The front of a benchtop centrifuge for clinics needs a control face that covers a flat seat, 77 x 63.5 mm, and lets the user work five switches behind it. From the seat's centre, in mm to the right and up, the switches stand at (27, 17), (27, 0), (-15.5, -20), (4.5, -20) and (26.5, -20), each in a 10 mm hole with its stem 0.5 mm proud of the seat; a display of 35.5 x 30.5 mm at (-4, 9) and a 3 mm lamp at (-31.5, 24.5) must be seen through a clear pane, 53 x 39 mm, that lies flush in the seat at (-9, 9.5). A press of about 5 N should move a key by 0.5 mm, no spill or wet cloth may let liquid through to the circuit board, and 3,000 are needed a year.

Separate keys would leave gaps for liquid, so one PET foil, 0.3 mm thick, covers the seat and flexes where it is pressed. It measures 76 x 62.5 mm, which leaves 0.5 mm all round. Adhesive bonds it to the seat and the pane; at least 2 mm of foil reaches past the pane on every side, so the seal is unbroken.

The foil is formed warm over the keys, then a router cuts the outline, the window and the lamp's hole. The keys rise 0.75 mm. A flat foil would lie on the stems, which stand 0.5 mm proud; the raised keys clear them by 0.25 mm. Their flanks slope at 45°, where the foil thins to about 0.3 x cos 45° = 0.21 mm; steeper flanks would thin it more.

Each pair of switches shares one long key, 15 mm wide. Two 15 mm keys at the upper pair's 17 mm spacing would be only 2 mm apart. The fifth switch has a round key.

CAD program (CadQuery, mm):

```python
"""Keypad. An embossed foil over five switches.

The origin lies in the seat's plane, 94 mm below the seat's centre; y points up and z toward the user.
"""

import cadquery as cq

FOIL_Y = 94
FOIL_SIZE = (76, 62.5)
FOIL_T = 0.3
KEY_H = 0.75
WINDOW, WINDOW_SIZE, LAMP, LAMP_D = (-4, 103), (36, 31), (-31.5, 118.5), 3
ARROW_KEY = (27, 102.5)
STEP_KEY = (-5.5, 74)
SET_KEY = (26.5, 74)
KEY_W = 15
KEY_LENGTHS = (32, 37)


def key_outlines():
    keys = cq.Sketch()
    for at, length, angle in zip((ARROW_KEY, STEP_KEY), KEY_LENGTHS, (90, 0)):
        a, b, c = length / 2 + 1, length / 2 - KEY_W / 2 + 1, KEY_W / 2
        points = [(a, 0), (b, c), (-b, c), (-a, 0), (-b, -c), (b, -c), (a, 0)]
        keys = keys.push([at]).polygon(points, angle=angle).reset()
    keys = keys.vertices().fillet(2.5).reset()
    return keys.push([SET_KEY]).circle(KEY_W / 2).reset()


foil = (
    cq.Workplane("XY", origin=(0, FOIL_Y, 0))
    .box(*FOIL_SIZE, FOIL_T, centered=(True, True, False))
    .edges("|Z")
    .fillet(1)
)

keys = key_outlines()
embossing = (
    cq.Workplane("XY", origin=(0, 0, FOIL_T))
    .placeSketch(keys)
    .extrude(KEY_H, taper=45)
)
hollows = cq.Workplane("XY").placeSketch(keys).extrude(KEY_H, taper=45)
foil = foil.union(embossing).cut(hollows)

window = (
    cq.Workplane("XY", origin=(*WINDOW, 0))
    .box(*WINDOW_SIZE, FOIL_T, centered=(True, True, False))
    .edges("|Z")
    .fillet(1)
)
lamp = cq.Workplane("XY", origin=(*LAMP, 0)).circle(LAMP_D / 2).extrude(FOIL_T)

result = foil.cut(window).cut(lamp)
```
